The head closes the rod end of a hydraulic cylinder and brings oil to the rod side. Datum: the cylinder axis on the underside, z up.

- Cylinder tube: 59.95 mm outside, enters 11.5 mm.
- Jacket: 127 mm square, 108 mm bore, air inside; a 112 x 2.5 mm O-ring keeps water out.
- Oil pipe: 13.95 mm end at x = -73, y = -22.5, enters 11.5 mm.
- Gland: 49.95 mm spigot, enters 22 mm from the top, its lowest 9 mm turned down to 44 mm. The top lies at z = 49 under a flat retainer, 127 mm square.
- Tie rods: four M8 at x, y = ±47.
- Sensor holder: on a face at x = -84.5, two M3 screws at y = ±12.5, z = 18.
- Dip rod, 3 mm, passes at x = 43.5, y = 25.5.
- Provide an air bleed, a pressure test port and a vent for the room inside the jacket.
- Oil at 138 bar. Light weight matters.
- 400 a year.

The oil pipe stands outside the 127 mm square, so the head grows a lug, 68 mm wide, out to the sensor face. Oil rises from the pipe socket to z = 29, crosses to y = 0, and runs inward through an 8 mm hole. On that line it passes midway between two tie rods. Plugs close the outer ends, and a bleed screw opens into the cross hole from above.

All these passages are straight drillings, so the head is milled from 6061-T6 plate on six sides. A casting would still need every hole.

The 60 mm tube seat and the 50 mm gland bore are cut from the same side, which keeps rod and tube in line. The tube seat is 12 mm deep, so the tube keeps 0.5 mm of end room. A 5 mm spigot centres the jacket, with the O-ring groove in the face round it. The vent and the dip rod hole open inside the jacket. The dip rod hole also opens in the top face, where water can creep in under the retainer and would run down a plain hole into the jacket. So a recess round its upper mouth, 17 mm across and 1.55 mm deep, takes a 13 x 2 mm O-ring, which the retainer squeezes by 0.45 mm. Anodising protects the outside.

CAD program (build123d, mm):

```python
"""Cylinder head."""

import math
from collections import namedtuple
from build123d import *

Cut = namedtuple("Cut", "kind d depth size", defaults=(0,))  # size: a tap's pitch, a chamfer's width, a sealing cone's port
Holes = namedtuple("Holes", "name side at cuts")
Port = namedtuple("Port", "thread pitch core head spot reach key full seal seal_depth angle", defaults=(0, 0, 0, 0))
SIDES = {"+X": (1, 0, 0), "-X": (-1, 0, 0), "+Y": (0, 1, 0), "-Y": (0, -1, 0), "+Z": (0, 0, 1), "-Z": (0, 0, -1)}
BELOW, ABOVE = (Align.CENTER, Align.CENTER, Align.MAX), (Align.CENTER, Align.CENTER, Align.MIN)
INCH = 25.4
POINT = math.tan(math.radians(20)) / 2  # length of a 140 degree drill point, in diameters
PITCH = {3: 0.5, 4: 0.7, 5: 0.8, 6: 1, 8: 1.25}
CLEAR = {3: 3.4, 4: 4.5, 5: 5.5, 6: 6.6, 8: 9, 10: 11}
SAE4 = Port(11.11, INCH / 20, 9.9, 14.3, 21, 9, 4.8, 11.5, 12.4, 2.4, 12)  # 7/16-20
SAE6 = Port(14.29, INCH / 18, 12.9, 17.5, 25, 10, 6.4, 12.7, 15.6, 2.5, 12)  # 9/16-18
SPOT_DEPTH, PLUG_HEAD = 1, 2.8
VENT = Port(8, PITCH[8], 6.8, 11, 12, 8, 4)  # M8 breather, sunk flush


def tapped(d, depth):
    return [Cut("drill", round(d - PITCH[d] + 0.01, 1), depth + 2 * PITCH[d]), Cut("tap", d, depth, PITCH[d])]


def seat(d, depth, start=0, lead=0.8):
    return [Cut("bore", d, depth), Cut("sink", d, start, lead)]


def port_mouth(size, spot):
    """Spot face, sealing cone and thread of an SAE port. A milled face needs no spot face."""
    return [Cut("flat", size.spot, spot)] * bool(spot) + [Cut("cone", size.seal, spot, size), Cut("tap", size.thread, spot + size.full, size.pitch)]


def port_cone(size):
    """Radius and depth of the corners of a port's sealing cone and its 45 degree seat."""
    waist = size.seal / 2 - size.seal_depth * math.tan(math.radians(size.angle))
    return [(size.seal / 2, 0), (waist, size.seal_depth), (size.core / 2, size.seal_depth + waist - size.core / 2)]


def port(size, d, depth, spot=SPOT_DEPTH):
    """An SAE port and the gallery behind it."""
    core = depth if d == size.core else round(spot + size.full + 2 * size.pitch, 1)
    return [Cut("drill", size.core, core), *[Cut("drill", d, depth)] * (d < size.core), *port_mouth(size, spot)]


def corners(x, y, z, centre=0):
    return [(centre + sx * x, sy * y, z) for sx, sy in ((1, 1), (-1, 1), (-1, -1), (1, -1))]


SQUARE, EDGE_R = 127, 4
HALF = SQUARE / 2
BASE_T = 19
CAP_H = 49
JACKET_L = 408
HEAD_H = 49
Z_JACKET = BASE_T + CAP_H
Z_HEAD = Z_JACKET + JACKET_L
TIE = 47
TIE_D = 8
SHELL_BORE = 108
SPIGOT_D, SPIGOT_H, SPIGOT_LEAD = SHELL_BORE - 0.08, 3, 0.5
JACKET_SPIGOT = 5
FACE_RING, FACE_GROOVE_W, FACE_GROOVE_DEPTH = (112, 2.5), 3.5, 1.9
TUBE_SEAT = 60
SOCKET = 12
LINE_Y = 22.5
TRANSFER_X = -73
TRANSFER_SEAT = 14
LUG_X, LUG_Y, LUG_FILLET = -84.5, 34, 8.5
GLAND_SEAT = 50
LEVEL = (43.5, 25.5)  # a 3 mm dip rod goes down here, into the room inside the jacket
LEVEL_SEAT = Cut("flat", 17, 1.55)  # for a 13 x 2 O-ring, which keeps water under the retainer out of the dip rod hole
HOLDER_SCREW_Y, Z_HOLDER_SCREW = 12.5, 494
HEAD_LINE_Z, HEAD_LINE_SPOT, BLEED_Y, BREATHER_Z = 29, 16, -12, 14
VENT_SEAT = [Cut("flat", VENT.spot, PLUG_HEAD), Cut("tap", VENT.thread, 13, VENT.pitch)]
HEAD_HOLES = [
    Holes("tube seat and gland bore", "-Z", [(0, 0, -JACKET_SPIGOT)], [*seat(TUBE_SEAT, SOCKET + JACKET_SPIGOT, lead=1.2), Cut("bore", GLAND_SEAT, HEAD_H + JACKET_SPIGOT + 0.5)]),
    Holes("gland lead-in", "+Z", [(0, 0, HEAD_H)], [Cut("sink", GLAND_SEAT, 0, 1)]),
    Holes("transfer socket", "-Z", [(TRANSFER_X, -LINE_Y, 0)], [*seat(TRANSFER_SEAT, SOCKET, lead=0.5), Cut("drill", 8.5, HEAD_LINE_Z)]),
    Holes("tie rod holes", "-Z", corners(TIE, TIE, 0), [Cut("drill", CLEAR[TIE_D], HEAD_H + 1)]),
    Holes("spring room vent", "-Z", [(48.5, 0, -JACKET_SPIGOT)], [Cut("drill", 4, BREATHER_Z + JACKET_SPIGOT)]),
    Holes("dip rod hole", "-Z", [(*LEVEL, -JACKET_SPIGOT)], [Cut("drill", 4, 24)]),
    Holes("dip rod hole", "+Z", [(*LEVEL, HEAD_H)], [LEVEL_SEAT, Cut("drill", 5, 32)]),
    Holes("breather thread", "+X", [(HALF, 0, BREATHER_Z)], [Cut("drill", VENT.core, 18), *VENT_SEAT]),
    Holes("line B across", "+Y", [(TRANSFER_X, LUG_Y, HEAD_LINE_Z)], port(SAE4._replace(spot=HEAD_LINE_SPOT), SAE4.core, LUG_Y + LINE_Y + 5)),
    Holes("line B inward", "-X", [(LUG_X, 0, HEAD_LINE_Z)], [Cut("drill", 8, 62), Cut("ream", 8.5, 5.5)]),
    Holes("holder threads", "-X", [(LUG_X, y, Z_HOLDER_SCREW - Z_HEAD) for y in (HOLDER_SCREW_Y, -HOLDER_SCREW_Y)], tapped(3, 6.5)),
    Holes("bleed thread", "+Z", [(TRANSFER_X, BLEED_Y, HEAD_H)], [Cut("drill", 3.3, HEAD_H - HEAD_LINE_Z), Cut("tap", 4, 9.5, PITCH[4])]),
    Holes("rod side test port", "-Y", [(0, -HALF, 18.5)], port(SAE6, 8, 42)),
]


def on(side, at):
    """A place on a face, with z pointing out of the metal."""
    return Location(Plane(at, z_dir=SIDES[side]))


def hole_shape(cuts):
    """All that the tools of one hole take out, below z = 0."""
    with BuildPart(mode=Mode.PRIVATE) as shape:
        with BuildSketch(Plane.XZ.rotated((0, 0, 30))):
            for cut in cuts:
                r = cut.d / 2
                if cut.kind == "sink":
                    side = [(r, -cut.depth - cut.size), (r + cut.size, -cut.depth)]
                    Polygon((0, side[0][1]), *side, (0, -cut.depth), align=None)
                elif cut.kind == "cone":
                    side = [(radius, -cut.depth - depth) for radius, depth in port_cone(cut.size)[::-1]]
                    Polygon((0, side[0][1]), *side, (0, -cut.depth), align=None)
                elif cut.kind == "ball":
                    with BuildLine():
                        rim = Polyline((r, -cut.depth), (r, 0), (0, 0), (0, -cut.depth - r))
                        RadiusArc(rim @ 0, rim @ 1, r)
                    make_face()
                else:
                    Polygon((0, -cut.depth - cut.d * POINT * (cut.kind == "drill")), (r, -cut.depth), (r, 0), (0, 0), align=None)
        revolve()
    return shape.part


def cut_holes(table):
    for holes in table:
        shape = hole_shape(holes.cuts)
        with Locations(*[on(holes.side, at) for at in holes.at]):
            add(shape, mode=Mode.SUBTRACT)


def add_spigot(side, z, d, height):
    with Locations(on(side, (0, 0, z))):
        Cylinder(d / 2, height - SPIGOT_LEAD, align=ABOVE)
        with Locations((0, 0, height)):
            Cone(d / 2, d / 2 - SPIGOT_LEAD, SPIGOT_LEAD, align=BELOW)


def add_shell_seat(side, z, height=SPIGOT_H):
    """The spigot that centres the jacket, and the O-ring groove in the face round it."""
    with BuildSketch(Plane(on(side, (0, 0, z))), mode=Mode.PRIVATE) as groove:
        Circle((sum(FACE_RING) + FACE_GROOVE_W) / 2)
        Circle((sum(FACE_RING) - FACE_GROOVE_W) / 2, mode=Mode.SUBTRACT)
    extrude(groove.sketch, -FACE_GROOVE_DEPTH, mode=Mode.SUBTRACT)
    add_spigot(side, z, SPIGOT_D, height)


def head_outline():
    with BuildSketch(mode=Mode.PRIVATE) as outline:
        RectangleRounded(SQUARE, SQUARE, EDGE_R)
        RectangleRounded(-LUG_X, 2 * LUG_Y, EDGE_R, align=(Align.MAX, Align.CENTER))
        fillet([v for v in outline.vertices() if math.dist((v.X, abs(v.Y)), (-HALF, LUG_Y)) < 0.1], LUG_FILLET)
    return outline.sketch


with BuildPart() as part:
    extrude(head_outline(), HEAD_H)
    add_shell_seat("-Z", 0, JACKET_SPIGOT)
    with Locations(on("+Y", (TRANSFER_X, LUG_Y, HEAD_LINE_Z))):  # the spot face runs out through the fillet
        Cylinder(HEAD_LINE_SPOT / 2, LUG_FILLET, align=ABOVE, mode=Mode.SUBTRACT)
    cut_holes(HEAD_HOLES)

result = part.part
```
